Six outgoing wires share the current from one blade of a 200 A fuse, through this part. Measure from its plastic seat: x across, y from mid-length (wires arrive from −y), z up, in mm.

- Wires: 14 to 4 AWG (2.1 to 21 mm², 5.9 bare), each held by a 1/4-28 × 12.7 flat-point set screw, driven from above to 4 N·m.
- Fuse blade 4.76 × 28.6: flat side on x −3, lower edge at z 11.5.
- Clip root bears on a side at x −7.9, under the blade, and bends into the feet at 3 mm inside radius. Clip feet, ending at x 8.5, are clamped to an underside at z 2.8 by M5 screws at x 0.5, y ±8, reaching 8.5 in.
- Seat pocket at x 19, 10.2 × 29 × 12 deep, 2° draft; M5 screws from below at y ±8, reaching 9 in.
- Room: x to 28.8, y −16.5 to 18.
- Yearly need: 60,000.

Between the blade's plate and the room limit there are about 25 mm for the lug. Six bores abreast on an 8 mm pitch would take 48 mm, so they go in two tiers of three.

The upper bores, at z 21, are 11.5 mm deep. The lower ones, at z 12, run 24 mm in. One row of screws, at y −10.3, meets the upper bores. The other, at y 1.5, passes behind their ends to the lower bores, and starts in 7 mm wells, which save 7.5 mm of tapping in each hole. Flat hole floors leave 0.7 mm² under a shut screw, so 14 AWG is still caught.

The webs between bores are 1.5 mm. A screw at 4 N·m pulls 3.15 kN; over one 1.5 × 11.5 mm web that is 183 MPa, against about 275 at yield.

The section is constant along y, with a 6 mm contact plate, a sloping ledge and a tapered keel. That suits a 6061-T6 extrusion, sawn to 32 mm, drilled, tapped, milled at the keel's ends and tinned.

CAD program (build123d, mm):

```python
"""Load terminal."""

from math import radians, tan
from build123d import *

INCH = 25.4
TERMINAL_L = 32
PLATE_T, PLATE_H, LEAD_W, LEAD_H = 6, 42, 1.5, 5.5  # the lead-in's length
LUG_X, LUG_H, LUG_R, SECTION_R = 28, 32, 1.5, 0.5
LEDGE_W, LEDGE_Z, LEDGE_FALL = 4.9, 11.5, 1  # stops the blade and the empty clip; it falls toward the plate to clear the blade's corner
KEEL_X, KEEL_W, KEEL_L, KEEL_H, KEEL_R = 19, 10, 26, 12, 1  # passes the wrench's torque to a pocket in the seat
KEEL_TAPER = 2
PORTS, PORT_X, PORT_PITCH = 3, 15.5, 8
LOAD_D = INCH / 4
OUTER_ROW_Y, INNER_ROW_Y, WELL_D, WELL_DEPTH = -10.3, 1.5, 7, 7.5  # depth of the inner row's wells
PORT_D, PORT_Z, TIER, SHORT_PORT, LONG_PORT = 6.5, 21, 9, 11.5, 24  # UL 486 ports for 14 to 4 AWG
LOAD_TAP_DRILL, LOAD_THREAD_DEPTH, LOAD_DRILL_DEPTH = 5.45, 12.5, 13.9  # flat-bottomed, so that the screw closes on 14 AWG
FIX_D = 5
FIX_SPACING = 16
FIX_TAP_DRILL, FIX_THREAD_DEPTH, FIX_DRILL_DEPTH = 4.2, 10.3, 11.6
POINT, FLAT, MOUTH = 140, 180, 0.2  # drill points, and chamfer at a hole's mouth
JAW_T = 1
SPRING_T = 1.3
JAW_R = 3
CLIP_X, FOOT_X, FOOT_GAP = 0.5, 8.5, 0.5  # clip screws, end of the feet, and their clearance from seat and lug
FOOT_Z = FOOT_GAP + SPRING_T
REBATE_Z = FOOT_Z + JAW_T
PLATE_FACE = -PLATE_T / 2
JAW_X = PLATE_FACE - LEDGE_W
CLIP_AT, FIX_AT = [[(x, -FIX_SPACING / 2), (x, FIX_SPACING / 2)] for x in (CLIP_X, KEEL_X)]
PORT_XS = [PORT_X + (i - (PORTS - 1) / 2) * PORT_PITCH for i in range(PORTS)]
ROWS = [(OUTER_ROW_Y, 0), (INNER_ROW_Y, TIER)]  # y of a row of load screws, and how deep it lies
ENDS = (1, -1)
BELOW = (Align.CENTER, Align.CENTER, Align.MAX)


def terminal_section():
    """The extruded section, from corners (x, z, radius)."""
    near, far, taper, r = KEEL_X - KEEL_W / 2, KEEL_X + KEEL_W / 2, KEEL_H * tan(radians(KEEL_TAPER)), SECTION_R
    rebate = [(JAW_X, REBATE_Z, JAW_R + r), (FOOT_X + FOOT_GAP, REBATE_Z, r), (FOOT_X + FOOT_GAP, 0, r)]
    keel = [(near, 0, r), (near + taper, -KEEL_H, KEEL_R), (far - taper, -KEEL_H, KEEL_R), (far, 0, r)]
    lug = [(LUG_X, 0, r), (LUG_X, LUG_H, LUG_R), (PLATE_T / 2, LUG_H, r)]
    plate = [(PLATE_T / 2, PLATE_H, r), (PLATE_FACE + LEAD_W, PLATE_H, r), (PLATE_FACE, PLATE_H - LEAD_H, LUG_R)]
    corners = [*rebate, *keel, *lug, *plate, (PLATE_FACE, LEDGE_Z - LEDGE_FALL, r), (JAW_X, LEDGE_Z, r)]
    with BuildSketch() as section:
        with BuildLine():
            FilletPolyline(*[c[:2] for c in corners], radius=[c[2] for c in corners], close=True)
        make_face()
    return section.sketch


def make_hole(*steps, mouth=0, point=POINT):
    """A drilled hole from z = 0 downward: steps of (diameter, depth), a drill's point, and a 90 degree mouth of that diameter."""
    cone = 1 / tan(radians(point / 2))
    first = steps[0][0]
    outline = [(0, 0), (mouth / 2, 0), (first / 2, (first - mouth) / 2)] if mouth else [(0, 0), (first / 2, 0)]
    for (d, depth), (inner, _) in zip(steps, [*steps[1:], (0, 0)]):
        outline += [(d / 2, -depth), (inner / 2, -depth - (d - inner) / 2 * cone)]
    with BuildPart() as hole:
        with BuildSketch(Plane.XZ):
            Polygon(*outline, align=None)
        revolve(axis=Axis.Z)
    return hole.part


def make_terminal_blank():
    with BuildPart() as blank:
        with BuildSketch(Plane.XZ):
            add(terminal_section())
        extrude(amount=TERMINAL_L / 2, both=True)
        with Locations(*[(KEEL_X, e * TERMINAL_L / 2) for e in ENDS]):
            Box(2 * KEEL_W, TERMINAL_L - KEEL_L, 2 * KEEL_H, align=BELOW, mode=Mode.SUBTRACT)
        with Locations(*[Location((x, y, z), (180, 0, 0)) for at, z in ((CLIP_AT, REBATE_Z), (FIX_AT, -KEEL_H)) for x, y in at]):
            add(make_hole((FIX_D, FIX_THREAD_DEPTH), (FIX_TAP_DRILL, FIX_DRILL_DEPTH), mouth=FIX_D + 2 * MOUTH), mode=Mode.SUBTRACT)
    return blank.part


with BuildPart() as terminal:
    add(make_terminal_blank())
    for z, depth in ((PORT_Z, SHORT_PORT), (PORT_Z - TIER, LONG_PORT)):
        with Locations(*[Location((x, -TERMINAL_L / 2, z), (90, 0, 0)) for x in PORT_XS]):
            add(make_hole((PORT_D, depth), mouth=PORT_D + 2 * MOUTH), mode=Mode.SUBTRACT)
    for y, sunk in ROWS:
        steps = [(LOAD_D, LOAD_THREAD_DEPTH + sunk), (LOAD_TAP_DRILL, LOAD_DRILL_DEPTH + sunk)]
        with Locations(*[(x, y, LUG_H) for x in PORT_XS]):
            add(make_hole(*steps, mouth=LOAD_D + 2 * MOUTH, point=FLAT), mode=Mode.SUBTRACT)
    with Locations(*[(x, INNER_ROW_Y, LUG_H) for x in PORT_XS]):
        add(make_hole((WELL_D, WELL_DEPTH)), mode=Mode.SUBTRACT)

result = terminal.part
```
